Half of a litter drum, 480 mm across, that turns on rollers. Origin on the drum's axis, y back, z up from the seam.

- Lower half: 3.5 mm wall, meets you at z 0; urine must not leak out.
- Rollers 12 mm wide run on the skin at y -180 and 115, up to 50 N each.
- Front: a collar grips a lip of radius 109.6 at y -257.5, with lugs to radius 115, 34 wide, 2.8 thick, at top and sides.
- Rear: the ring gear has sockets for two 10 mm bosses at radius 56, 35 and 145 degrees, ending at y 209, for M4 thumb screws.
- An inner wall screws on at x -125, z 178 and x 42, z 212, each at y -196 and 130, and at x -174, y -3.5, z 118. Its baffle, at x 84, ends a pocket of litter that presses it to the left; back it and close it along the crown and both ends.
- A 228 x 259 mm bin comes out at the upper left through a latched lid, together with its bag frame, which is 229 mm wide and 265.5 mm long over its hooks. Overturned, its 3.5 kg of waste hangs on that lid.

30,000 a year; no collapsing cores.

Urine and washing suggest PP; I mould it with a 3.5 mm wall. Ending at the seam, the shell leaves the mould upward, and one slide forms the rear bosses. Its edge laps 6 mm inside the lower half, so liquid runs back in.

The hatch, 240 x 271 mm, leaves about 2.7 mm at the hooks on the bin's ends and just over 2 mm at the sides of its frame, but cuts away much of the arch. I therefore frame it on all sides. Hoops 12 mm deep stand at y -180 and 115, where they also back the rollers' tracks. A ledge runs along the right edge, and a sill from hoop to hoop along the left.

The lid's catch pulls at that left edge when the bin hangs on it. It has a square seat there, beside a niche for a finger, and a screw in the niche ties the seat to the inner wall. A stepped ledge round the hatch carries the lid's rim, except at the catch and where the lid hooks under the right edge.

The model, in CadQuery:

```python
"""Upper shell."""

from math import atan2, cos, degrees, hypot, radians, sin, tan
import cadquery as cq

DRAFT, RIB_DRAFT, SHUT_OFF = 1, 0.5, 4  # the last is the lean where a mould's halves shut on each other
BOSS_D, PILOT_D, SCREW_HOLE_D = 7, 2.9, 3.9  # for 3.5 mm thread-forming screws
TOWER_D, TOWER_TOP = 13, 2.5  # the hollow post that the niche's screw goes down through, before allowances
INSERT_D, INSERT_L, INSERT_BOSS_D = 5, 8, 10  # brass inserts for the M4 thumb screws
DRUM_R, SHELL = 240, 3.5
FRONT_Y, FRONT_SLOPE, FRONT_ROUND = -212, 25, 40
REAR_Y, REAR_SLOPE, REAR_ROUND = 184, 5, 70
NOSE_SLOPE = 4  # the front wall under the entrance ring
SEAM_GAP = 0.6
LAP_DEPTH, LAP_PLAY, LAP_TAPER = 6, 0.15, 0.2  # the upper shell laps inside the lower
HOOP_DEEP, HOOP_TIP, HOOP_ROOT, HOOP_END = 12, 1.6, 2.6, 1.2  # ribs inside the rollers' tracks
FRONT_HOLE_R, FRONT_BORE_R, FRONT_LIP_R, FRONT_LIP_Y = 104.8, 106.6, 109.6, -257.5
LUG_TOP, LUG_WIDE, LUG_T, LUGS = 115, 34, 2.8, 4  # the entrance ring's bayonet
RING_R = 164
GEAR_WEB = 3
HUB_Y = 212
HUB_SCREW_R = 56
HUB_ANGLES = (35, 145, 225, 315)
BAFFLE_X, BAFFLE_TIP = 84, 1.4  # the litter pocket's end wall
LEDGE_DEEP, LEDGE_TIP, LEDGE_ZS = 16, 1.2, (98, 185)  # the shell's rib that it lies against
TOWERS = [(x, y, z) for x, z in ((-125, 178), (42, 212)) for y in (-196, 130)]
BIN_X = (-160, 68)
BIN_Y = (-162, 97)
BIN_MID = (sum(BIN_X) / 2, sum(BIN_Y) / 2)
LID_ANGLE = 103
LID_HALF_ANGLE = 30.5
LID_LEDGE = 4
LID_ROUND = 14
LID_R = DRUM_R - 0.7  # the foam seal under the bin lifts the lid flush, and under a full bin it still clears the base round the drum
LID_LEDGE_R = (LID_R + DRUM_R - SHELL) / 2
HATCH_L = BIN_Y[1] - BIN_Y[0] + 12
BAR_L = 140
BAR = 3
CATCH_WIDE, CATCH_BARB, CATCH_SUNK = 22, 3.5, 3.3
NICHE_X, NICHE_Y, NICHE_WIDE, NICHE_Z, NICHE_HIGH, NICHE_WALL = -166, 29, 26, 142, 40, 2.5
TIE_AT = (-174, BIN_MID[1] + NICHE_Y, 118)
SILL_X, SILL_TIP = -171, 1.4
ROLLER_YS = (-180, 115)
ALONG_DRUM = cq.Plane(origin=(0, 0, 0), xDir=(0, 0, 1), normal=(-1, 0, 0))  # a sketch's x is the radius, its y the drum's axis
UP = (0, 0, 1)
FORWARD = (0, -1, 0)
FAR = 400


def slope(angle):
    return tan(radians(angle))


def polar(r, angle):
    return r * cos(radians(angle)), r * sin(radians(angle))


def outline(*corners):
    """A face through the corners; a third number rounds that corner."""
    sketch = cq.Sketch().polygon([c[:2] for c in (*corners, corners[0])])
    for c in corners:
        if len(c) > 2:
            corner = cq.selectors.NearestToPointSelector((c[0], c[1], 0))
            sketch = sketch.vertices(corner).fillet(c[2]).reset()
    return sketch


def beside(path, by):
    """The open path moved to its left, with its corner radii."""
    ways = [cq.Vector(b[0] - a[0], b[1] - a[1], 0).normalized() for a, b in zip(path, path[1:])]
    moved = []
    for c, a, b in zip(path, [ways[0], *ways], [*ways, ways[-1]]):
        shift = cq.Vector(-a.y - b.y, a.x + b.x, 0) * (by / (1 + a.dot(b)))
        moved.append((c[0] + shift.x, c[1] + shift.y, *[r - by * (1 if a.cross(b).z > 0 else -1) for r in c[2:]]))
    return moved


def turned(*corners):
    """A body round the y axis, from (radius, y) corners."""
    return cq.Workplane(ALONG_DRUM).placeSketch(outline(*corners)).revolve(360, (0, 0, 0), (0, 1, 0))


def block(xs=(-FAR, FAR), ys=(-FAR, FAR), zs=(-FAR, FAR)):
    middle = (sum(xs) / 2, sum(ys) / 2, sum(zs) / 2)
    return cq.Workplane(origin=middle).box(xs[1] - xs[0], ys[1] - ys[0], zs[1] - zs[0])


def pad(xs, ys, z0, z1, draft=DRAFT):
    """A block that narrows from z0 to z1."""
    wide, long = xs[1] - xs[0], ys[1] - ys[0]
    less = (z1 - z0) * slope(draft)
    return (
        cq.Workplane(origin=(sum(xs) / 2, sum(ys) / 2, z0))
        .rect(wide, long)
        .workplane(offset=z1 - z0)
        .rect(wide - 2 * less, long - 2 * less)
        .loft(ruled=True)
    )


def rib(a, b, tip_z, root_z, tip):
    """A wall from a to b that thickens from its tip to its root."""
    half = hypot(b[0] - a[0], b[1] - a[1]) / 2
    return (
        pad((-half, half), (-tip / 2, tip / 2), tip_z, root_z, draft=-RIB_DRAFT)
        .rotate((0, 0, 0), (0, 0, 1), degrees(atan2(b[1] - a[1], b[0] - a[0])))
        .translate(((a[0] + b[0]) / 2, (a[1] + b[1]) / 2, 0))
    )


def post(at, way, d, length, draft=DRAFT):
    """A boss or core pin of diameter d at its tip, which widens along the way."""
    at, way = cq.Vector(*at), cq.Vector(*way)
    if draft:
        body = cq.Solid.makeCone(d / 2, d / 2 + length * slope(draft), length, at, way)
    else:
        body = cq.Solid.makeCylinder(d / 2, length, at, way)
    return cq.Workplane(obj=body)


def pilot(at, way, depth, d=PILOT_D, draft=RIB_DRAFT + 0.1):
    """A cored hole with a lead-in: tapered for a screw, straight for an insert."""
    body = (
        cq.Workplane("XZ")
        .polyline([(0, 0), (d / 2 + 0.4, 0), (d / 2, 0.5), (d / 2 - depth * slope(draft), depth), (0, depth)])
        .close()
        .revolve(360, (0, 0, 0), (0, 1, 0))
    )
    return cq.Workplane(obj=body.val().moved(cq.Plane(origin=at, normal=way).location))


def about(middle, half):
    return middle - half, middle + half


def front_y(r):
    return FRONT_Y - (DRUM_R - r) * slope(FRONT_SLOPE)


def nose_y(r, inset=0):
    return front_y(RING_R) - (RING_R - r) * slope(NOSE_SLOPE) + inset / cos(radians(NOSE_SLOPE))


def rear_y(r, inset=0):
    return REAR_Y + (DRUM_R - r) * slope(REAR_SLOPE) - inset / cos(radians(REAR_SLOPE))


def drum_path(inset, front_r=20, rear_r=10):
    skin = [(20, nose_y(20)), (RING_R, front_y(RING_R)), (DRUM_R, FRONT_Y, FRONT_ROUND), (DRUM_R, REAR_Y, REAR_ROUND), (20, rear_y(20))]
    return [(front_r, nose_y(front_r, inset)), *beside(skin, inset)[1:-1], (rear_r, rear_y(rear_r, inset))]


def drum_body(inset):
    """The solid drum, so far inside its skin."""
    path = drum_path(inset)
    return turned((0, path[0][1]), *path, (0, path[-1][1]))


def barrel(r, y0=-FAR, y1=FAR):
    return turned((0, y0), (r, y0), (r, y1), (0, y1))


def on_lid(body):
    """The body moved from the lid's frame to its place."""
    return body.rotate((0, 0, 0), (0, 1, 0), 90 - LID_ANGLE).translate((0, BIN_MID[1], 0))


HUB_SCREW_AT = [polar(HUB_SCREW_R, angle) for angle in HUB_ANGLES]
HUB_BOSS_Y = HUB_Y - GEAR_WEB
HATCH_X, HATCH_Z = polar(DRUM_R - SHELL, 90 - LID_HALF_ANGLE)  # the hatch's inner edges, in the lid's frame
CATCH_X, CATCH_Z = -HATCH_X - 1, HATCH_Z - CATCH_SUNK


def whole_shell():
    """Both shells as one, with the lip and lugs that the entrance collar grips."""
    outer, inner = drum_path(0, FRONT_LIP_R), drum_path(SHELL, FRONT_HOLE_R)
    back = FRONT_LIP_Y + LUG_T
    lug = turned(
        (FRONT_LIP_R - 2, FRONT_LIP_Y), (LUG_TOP, FRONT_LIP_Y + 0.4), (LUG_TOP, back - 0.3), (FRONT_LIP_R - 2, back)
    ).intersect(block(about(0, LUG_WIDE / 2), zs=(0, FAR)))
    shell = turned((FRONT_BORE_R, FRONT_LIP_Y), (FRONT_LIP_R - 0.8, FRONT_LIP_Y), (FRONT_LIP_R, FRONT_LIP_Y + 0.8), *outer,
                   (0, outer[-1][1]), (0, inner[-1][1]), *inner[::-1])
    for k in range(LUGS):
        shell = shell.union(lug.rotate((0, 0, 0), (0, 1, 0), 360 * k / LUGS))
    for x, z in HUB_SCREW_AT:  # they are driven by the ring gear, which ties the shells together at the rear
        shell = shell.union(post((x, HUB_BOSS_Y, z), FORWARD, INSERT_BOSS_D, INSERT_L + 2.5))
        shell = shell.cut(pilot((x, HUB_BOSS_Y, z), FORWARD, INSERT_L + 1, INSERT_D, 0))
    return shell


def lap_face(root, tip):
    """What lies inside one face of the upper shell's lap, so far inside the skin at its root and its tip."""
    ends = (SEAM_GAP, drum_path(root)), (-LAP_DEPTH, drum_path(tip))
    sections = [
        outline(*path, *[(-x, *rest) for x, *rest in path[::-1]]).moved(cq.Location(cq.Vector(0, 0, z)))
        for z, path in ends
    ]
    return cq.Workplane().placeSketch(*sections).loft(ruled=True)


def hoop(y, start, to):
    """The rib inside a roller's track, which thins out toward its ends at the height start."""
    tip, root = DRUM_R - SHELL - HOOP_DEEP, DRUM_R - SHELL + 0.5
    (a, b), (c, d) = about(y, HOOP_TIP / 2), about(y, HOOP_ROOT / 2)
    return turned((tip, a), (root, c), (root, d), (tip, b)).intersect(rib((-FAR, y), (FAR, y), start, to, HOOP_END))


def hatch(grow):
    """The room that the waste lid takes; the side that its tongues go under has no ledge."""
    sections = []
    for z in (190, 250):
        left, right = -z * slope(LID_HALF_ANGLE) - grow, HATCH_X + (z - HATCH_Z) * slope(LID_ANGLE - 90 + DRAFT)
        section = cq.Sketch().rect(right - left, HATCH_L + 2 * grow).vertices().fillet(LID_ROUND).reset()
        sections.append(section.moved(cq.Location(cq.Vector((left + right) / 2, 0, z))))
    return cq.Workplane().placeSketch(*sections).loft(ruled=True)


def niche(wall):
    """Room for a finger beside the lid's catch."""
    return pad((-DRUM_R, BIN_X[0] - 2), about(BIN_MID[1] + NICHE_Y, NICHE_WIDE / 2 + wall), NICHE_Z - wall, NICHE_Z + NICHE_HIGH, draft=-RIB_DRAFT - 0.1)


def niche_side():
    """What lies outside the niche's open edge, which leans toward the bin."""
    return block(xs=(-FAR, 0)).rotate((0, 0, 0), (0, 1, 0), SHUT_OFF).translate((NICHE_X, 0, NICHE_Z))


face = BAFFLE_X - BAFFLE_TIP / 2 - (DRUM_R - SHELL - LEDGE_ZS[0]) * slope(RIB_DRAFT) - 0.1  # the litter presses the baffle on it
seat = [(-HATCH_X - 0.1, HATCH_Z + 0.2), (CATCH_X, CATCH_Z), (CATCH_X - CATCH_BARB - 3, CATCH_Z), (CATCH_X - CATCH_BARB, HATCH_Z)]
inside = drum_body(SHELL / 2)

shell = whole_shell().intersect(block(zs=(SEAM_GAP, FAR)))
lap = lap_face(SHELL / 2 + LAP_PLAY, SHELL / 2 + LAP_PLAY + LAP_TAPER).cut(lap_face(SHELL - 0.05, SHELL - 0.05 - LAP_TAPER))
shell = shell.union(lap.cut(barrel(FRONT_LIP_R - 2, y1=0)))
for y in ROLLER_YS:
    shell = shell.union(hoop(y, -LAP_DEPTH, DRUM_R))

# this ledge closes the litter pocket along the crown and both ends, and stiffens the hatch's edge
ledge = rib((face - LEDGE_TIP / 2, -FAR), (face - LEDGE_TIP / 2, FAR), LEDGE_ZS[0], DRUM_R, LEDGE_TIP).intersect(inside)
shell = shell.union(ledge.cut(drum_body(SHELL + LEDGE_DEEP).intersect(block(zs=(0, LEDGE_ZS[1])))))

shell = shell.cut(on_lid(hatch(0)))
lid_ledge = hatch(LID_LEDGE).cut(block((-FAR, 0), about(0, BAR_L / 2 + BAR)))
shell = shell.cut(on_lid(lid_ledge).cut(barrel(LID_LEDGE_R)))

# a square seat for the lid's barb
catch_seat = cq.Workplane("XZ", origin=(0, CATCH_WIDE / 2 + 1.5, 0)).polyline(seat).close().extrude(CATCH_WIDE + 3)
shell = shell.union(on_lid(catch_seat))

shell = shell.union(niche(NICHE_WALL).intersect(niche_side()).intersect(drum_body(SHELL / 2 + 0.2)))
shell = shell.union(post(TIE_AT, UP, TOWER_D - 1, NICHE_Z - TIE_AT[2] - 1))  # a screw in the niche ties the catch's seat to the partition
# a sill from hoop to hoop carries the catch's pull, so that a full bin doesn't lift the hatch's edge
shell = shell.union(rib(*[(SILL_X, y) for y in ROLLER_YS], TIE_AT[2], DRUM_R, SILL_TIP).intersect(inside))
shell = (
    shell.cut(niche(0))
    .cut(post(TIE_AT, UP, TOWER_D - 5, 25).translate((0, 0, TOWER_TOP)))
    .cut(post(TIE_AT, UP, SCREW_HOLE_D, TOWER_TOP, 0))
)

for at in TOWERS:  # bosses for the partition
    shell = shell.union(post(at, UP, BOSS_D, 40, RIB_DRAFT).intersect(inside))
    shell = shell.cut(pilot(at, UP, 19))

result = shell
```
